One arm of a spraying quadcopter begins with this fixed inner piece, which also carries the mast of a 40 g satellite receiver; the rotor, 750 mm from the aircraft's centre, lifts with up to 188 N. Distances are from that centre: 40 mm clamp beds, 12 mm long, at 72 and 140 mm, with a 4 mm dowel from above at 72; a 40.2 mm hinge socket from 283 to the joint face at 352, whose M4 screws enter from above at 295, 315 and 335, from both sides at 300 and 332, and from below at 320, into a loose threaded ring made to suit the inside. The mast's foot sits on top at 197 mm with M3 screws 14 mm either side and a 10.3 mm cable bush between them, power leads run through the middle, and 1,000 are needed a year.

The neighbours all grip a 40 mm round and leads run through it, so this is a tube: 6061-T6 with a 2 mm wall, sawn and drilled in one jig, then anodised. It runs from 62 to 351 mm. That passes the inner bed and stops 1 mm short of the joint face, so the tube can't hold the hinge open.

At the outer clamp the moment is 188 x 604 mm = 114 N m, which gives 53 MPa. The worse place is the 10.5 mm cable hole, which sits on top where bending is greatest. There 104 N m on a net modulus of about 1,650 mm³ gives 63 MPa, and perhaps three times that at the hole's edge. The alloy yields near 276 MPa.

The mast is light, so its M3 screws thread straight into the wall, with four turns each. The hinge screws pass through 4.5 mm clearance holes. The dowel's hole is 4.1 mm and sets the stub's angle.

The model, in CadQuery:

```python
"""Mast stub."""

import math
import cadquery as cq

TUBE_D = 40
CLEAR = {3: 3.4, 4: 4.5, 5: 5.5}  # clearance holes
CLAMP_R = (72, 140)
DOWEL_HOLE = 4.1
MAST_LEAD_D = 10.5
HINGE_R = 352
STUB_FROM, STUB_TO, STUB_WALL = 62, HINGE_R - 1, 2
ROOT_SCREWS = [(-52, 0), (-20, 0), (-52, 180), (-20, 180), (-57, 90), (-37, 90), (-17, 90)]  # (x, degrees round the tube from +y)
HOSE_EYE_X = -32
MAST_R = 197
MAST_SCREW_X = 14


def polar(r, angle):
    return r * math.cos(math.radians(angle)), r * math.sin(math.radians(angle))


def round_tube(x, angle, r):
    """A place on a tube along x, with z pointing outward."""
    return cq.Plane(origin=(x, *polar(r, angle)), xDir=(1, 0, 0), normal=(0, *polar(1, angle)))


def radial_holes(body, places, d):
    for x, angle in places:
        body = body.cut(cq.Workplane(round_tube(x, angle, 12)).circle(d / 2).extrude(16))
    return body


ROOT_HOLES = ROOT_SCREWS + [(HOSE_EYE_X, 270)]
STUB_HOLES = [(HINGE_R + x, angle) for x, angle in ROOT_HOLES]
STUB_DOWEL = (CLAMP_R[0], 90)
MAST_TAPS = [(MAST_R + s * MAST_SCREW_X, 90) for s in (-1, 1)]


def make_stub():
    stub = (
        cq.Workplane("YZ", origin=(STUB_FROM, 0, 0))
        .circle(TUBE_D / 2)
        .circle(TUBE_D / 2 - STUB_WALL)
        .extrude(STUB_TO - STUB_FROM)
    )
    stub = radial_holes(stub, STUB_HOLES, CLEAR[4])
    return radial_holes(stub, [STUB_DOWEL], DOWEL_HOLE)


stub = make_stub()
stub = radial_holes(stub, MAST_TAPS, 3)
stub = radial_holes(stub, [(MAST_R, 90)], MAST_LEAD_D)

result = stub
```
